At the end of a robot's flipper, an idler wheel turns on a fixed axle held between an inner arm and an outer plate. Take the arm's face towards the wheel as zero and measure outboard.

- Arm: a 15 mm seat, 4 mm deep, with an M6 screw through it from inboard.
- Spacer ring, acetal, 19 mm outside, 15.1 mm bore: 0 to 11.1 mm.
- Bearing, 15 mm bore: 11.1 to 27 mm. It slides on from the arm's side, and its inner ring must be clamped.
- Plate: inner face at 33 mm, with an M6 screw through a slot. Arm and axle shift together by 3 mm either way to tension a belt.

The wheel brings up to 670 N across the axle at 17.7 mm. In a turn it also tilts the bearing with 25 N m. Floors are wet and dirty. Forty a year.

Wet floors and a bearing that must still come off later point to stainless steel. I turn the axle from 303 bar.

It is 14.98 mm across for the arm's seat, spacer and bearing, then steps up to 19 mm for the last 6 mm. That shoulder does two jobs: it stops the bearing's inner ring at 27 mm, and it gives the plate a broad face to clamp on. Tightening the inner screw squeezes arm, spacer, inner ring and shoulder into one stack. For that, the 14.98 mm length is 30.5 mm, which leaves 0.5 mm between the axle's end and the bottom of its seat. At 31 mm the end would nominally meet the bottom at the same moment, and a bearing ring may be 0.12 mm narrow, which would leave it loose by as much. With such a ring, 0.38 mm of the gap still remains.

An acetal spacer wouldn't keep a full clamp: at 5 N m the screw pulls about 4.2 kN, which is 40 MPa on the spacer's 104 mm², and acetal creeps under that. So I ask the spacer's designer to turn it from stainless steel to the same size; the clamp lasts only with that spacer. The model below doesn't include it.

As a beam over 33 mm, 670 N gives 5.5 N m. Even if one section took the full 25 N m of tilt as well, a 15 mm shaft would see about 92 MPa, which 303 carries.

Both ends have M6 threads 12 mm deep, and solid metal remains between the two holes. Chamfers of 0.5 mm help the axle into the arm and bearing.

CAD program (CadQuery, mm):

```python
"""Tip axle. Z runs outboard from its inner end, which lies 3.5 mm inboard of the arm's face; *_AT values count from the robot's middle plane."""

import cadquery as cq

PLATE_AT = 241
ARM_AT = 194
ARM_T = 14
TIP_BEARING, TIP_BEARING_AT = (15, 35, 15.9), 219.1  # 3202: its two angular rows take the side load of a turn
TIP_SHOULDER_AT = TIP_BEARING_AT + TIP_BEARING[2]
THREAD_PITCH = {2: 0.4, 3: 0.5, 4: 0.7, 5: 0.8, 6: 1, 8: 1.25, 12: 1.5}
TAP_DRILL = {2: 1.6, 3: 2.5, 4: 3.3, 5: 4.2, 6: 5, 8: 6.8, 12: 10.5}


def drill(part, face, d, depth):
    return part.faces(face).workplane(origin=(0, 0, 0)).hole(d, depth)


def tap(part, face, size, depth):
    part = drill(part, face, size, depth)
    return drill(part, face, TAP_DRILL[size], depth + 3 * THREAD_PITCH[size])


AXLE_SEAT, AXLE_GAP = 4, 0.5  # the axle stops short of its seat's bottom, so that the screw clamps the bearing's inner ring
TIP_AXLE_AT, TIP_THREAD = ARM_AT + ARM_T - AXLE_SEAT + AXLE_GAP, 12


def make_tip_axle():
    axle = (
        cq.Workplane("XY")
        .circle((15 - 0.02) / 2)
        .extrude(TIP_SHOULDER_AT - TIP_AXLE_AT)
        .faces(">Z")
        .workplane()
        .circle(19 / 2)
        .extrude(PLATE_AT - TIP_SHOULDER_AT)
        .faces("<Z or >Z")
        .edges()
        .chamfer(0.5)
    )
    for face in ("<Z", ">Z"):
        axle = tap(axle, face, 6, TIP_THREAD)
    return axle


result = make_tip_axle()
```
